Under a signal head hangs a plastic block, and under the block a radar detector. Between them we need a rigid seat that also keeps spray from the front and sides out of the joint.

Datum: the middle of the block's underside, which is 116 mm wide and 50 mm deep. Two M5 screws come down through the block, 30 mm to the left and right of the middle, into threads in the radar. The radar has a raised pad on top, 103 mm wide, 54 mm deep and 12.5 mm high, centred on the screws. Its body below the pad is 124 mm wide, and must not be touched except on the pad. Water must be able to run out.

The radar weighs 0.45 kg; jolts in a van of 5 g make that 22 N. Make 1,500 a year.

It is a shallow tray turned upside down over the radar's pad.

The flat part, 2 mm 5052-H32, is clamped between block and pad by the two screws, through 5.5 mm holes. At 22 N strength is no question; the thickness gives a flat seat that folds cleanly and needs no paint.

Flanges go down at the front and both sides, where spray comes from. The rear stays open, so water drains. They reach 13 mm below the block. Sheet and pad together are 14.5 mm high, so the flanges end 1.5 mm above the radar's body and never touch it.

Inside, the side flanges are 109 mm apart, 3 mm clear of the pad on each side, so the screws alone place the radar. Outside, the tray is 113 mm wide, within both block and radar.

It is laser cut and folded on a brake, with a small gap at the two corners so that the bends do not meet, then tumbled to take off the edges.

The model, in CadQuery:

```python
"""Radar carrier, drawn upside down: z points down from the middle of the block's underside, and y to the front."""

import math

import cadquery as cq

SHEET = 2
RADAR_SCREW_X = 30
RADAR_HOLE = 5.5
CARRIER_W, CARRIER_D, CARRIER_H = 113, 62, 13
UP = (True, True, False)
FOLD = 2 * SHEET  # outside radius of every bend


def tray(w, h, height, sides):
    """A flat bottom of w x h with a flange folded up at each angle in sides, with a gap at each corner."""
    folded = cq.Workplane("XY").box(w, h, SHEET, centered=UP)
    inside = FOLD - SHEET
    s = math.sqrt(0.5)
    for angle in sides:
        reach, span = (h / 2, w) if angle % 180 else (w / 2, h)
        bend = (
            cq.Workplane("XZ")
            .moveTo(reach, 0)
            .threePointArc((reach + FOLD * s, FOLD - FOLD * s), (reach + FOLD, FOLD))
            .lineTo(reach + inside, FOLD)
            .threePointArc((reach + inside * s, FOLD - inside * s), (reach, SHEET))
            .close()
            .extrude(span / 2, both=True)
        )
        wall = (
            cq.Workplane("XY", origin=(reach + FOLD - SHEET / 2, 0, FOLD))
            .box(SHEET, span + 2 * (FOLD - SHEET - 0.2), height - FOLD, centered=UP)
        )
        flange = bend.union(wall).rotate((0, 0, 0), (0, 0, 1), angle)
        folded = folded.union(flange)
    return folded


CARRIER_TRAY = (CARRIER_W - 2 * FOLD, CARRIER_D - FOLD, CARRIER_H, (0, 90, 180))

carrier = (
    tray(*CARRIER_TRAY)
    .faces("<Z")
    .workplane(origin=(0, 0, 0))
    .rarray(2 * RADAR_SCREW_X, 1, 2, 1)
    .hole(RADAR_HOLE)
)

result = carrier
```
